Wanted: the tread of a pool cleaner's roller, which grips wet tile and liner and also climbs walls.

It goes over a rigid core. Measured from the inner face of the lip at its outer end, the core is 84 mm across at 0 and tapers to 80.9 mm at 145.7 mm, where a toothed ring closes it off. The lip is 88 mm across and 1.5 mm thick. Eight keys, evenly spaced, rise 0.9 mm from the core over the first 20 mm; each is 1.6 mm wide at the lip, 1.2 mm at 18 mm and 0.8 mm at its nose.

The roller must stand on the tread and not on the 90 mm belt beside it. Nothing else comes within 48 mm of the axis. At worst one tread takes the whole drive, 26 N at the floor. The water is chlorinated and up to 32 °C, which makes soft plastics swell and relax. Plan for 80,000 a year.

Grip on wet tile needs a soft surface with edges, so this is a finned TPU moulding, 93 mm over the fins. That puts it clear of the 90 mm belt.

The bore follows the core's taper and is 0.8 mm smaller in diameter, about 1%, so the sleeve goes on stretched. That stretch fades in warm water, so it can't be trusted to drive. Eight grooves in the bore take the core's keys with 0.1 mm a side. The worst torque is 26 N × 46.5 mm = 1.2 N m. That is 3.6 N on each key, or 0.2 MPa on its flank.

The wall is only 1.3 mm, and a groove takes 0.9 mm of it. I therefore use 56 fins, seven to each key, so that every groove lies under a fin. The fins are 1.7 mm thick with round tips and round-bottomed gaps, 3.6 mm high at the outer end and higher toward the ring as the wall follows the taper.

The model, in CadQuery:

```python
"""Outer sleeve. z counts from the middle of the machine: the lip's inner face, the brief's 0, is at SLEEVE_END, the toothed ring at RING_END."""

import math
import cadquery as cq


def polar(r, angle, centre=(0, 0)):
    return centre[0] + r * math.cos(math.radians(angle)), centre[1] + r * math.sin(math.radians(angle))


DRAFT = math.tan(math.radians(0.6))
LEAD = 0.4
ROLLER_R = 46.5
FINS = 56
FIN_HEIGHT = 3.6
FIN = 1.7
RING_X = 61.3
RING_WIDTH = 13
SLEEVE_END = 220
RING_END = RING_X + RING_WIDTH
SLEEVE_WALL = 1.3
STRETCH = 0.4
DOGS, DOG_WIDTH, DOG_HEIGHT, DOG_LENGTH = 8, 1.6, 0.9, 20  # they drive an outer sleeve, each under a fin


def lathe(points):
    """A (radius, height) outline, revolved about the plane's normal."""
    return cq.Workplane("XZ").polyline(points).close().revolve(360, (0, 0), (0, 1))


def core_radius(r):
    """At its mouth, under a sleeve of radius r."""
    return r - FIN_HEIGHT - SLEEVE_WALL + STRETCH


def sleeve(r, mouth, far):
    """A finned sleeve; bore and grooves follow the core's draft."""
    root, fall = r - FIN_HEIGHT, DRAFT * abs(far - mouth)

    def flank(radius, way, angle):
        return polar(way * FIN / 2, angle + 90, polar(radius, angle))

    def fins(z, foot):
        """Round tips, and grooves with round bottoms."""
        tip, groove = r - FIN / 2, math.pi * foot / FINS - FIN / 2
        outline = cq.Workplane("XY", origin=(0, 0, z)).moveTo(*flank(foot + groove, -1, 0))
        for k in range(FINS):
            angle = 360 * k / FINS
            outline = (
                outline.lineTo(*flank(tip, -1, angle))
                .threePointArc(polar(r, angle), flank(tip, 1, angle))
                .lineTo(*flank(foot + groove, 1, angle))
                .threePointArc(polar(foot, angle + 180 / FINS), flank(foot + groove, -1, angle + 360 / FINS))
            )
        return outline.close().val()

    body = cq.Workplane(obj=cq.Solid.makeLoft([fins(mouth, root), fins(far, root - fall)], True))
    return body.cut(lathe([(0, mouth), (root - SLEEVE_WALL, mouth), (root - SLEEVE_WALL - fall, far), (0, far)]))


def dog(r, play=0):
    """A drafted key with a narrow nose, on a seat of radius r at the outer sleeve's end, or its groove."""
    ends = []
    corner = 0.3
    for back, narrower in ((0, 0), (DOG_LENGTH - 2, DRAFT * DOG_LENGTH), (DOG_LENGTH + 5 * play, LEAD)):
        seat, half = r - DRAFT * back, DOG_WIDTH / 2 + play - narrower
        ends.append(
            cq.Workplane("XY", origin=(0, 0, SLEEVE_END - back))
            .moveTo(seat - 0.5, -half)
            .lineTo(seat + DOG_HEIGHT - corner, -half)
            .tangentArcPoint((corner, corner))
            .lineTo(seat + DOG_HEIGHT, half - corner)
            .tangentArcPoint((-corner, corner))
            .lineTo(seat - 0.5, half)
            .close()
            .val()
        )
    return cq.Workplane(obj=cq.Solid.makeLoft(ends, True))


part = sleeve(ROLLER_R, SLEEVE_END, RING_END)
part = part.cut(lathe([(ROLLER_R + 0.5, SLEEVE_END - 4), (ROLLER_R + 0.5, SLEEVE_END), (ROLLER_R - 1.5, SLEEVE_END)]))

groove = dog(core_radius(ROLLER_R) - STRETCH, 0.1)
for k in range(DOGS):
    part = part.cut(groove.rotate((0, 0, 0), (0, 0, 1), 3 * 360 / FINS + 360 * k / DOGS))

result = part
```
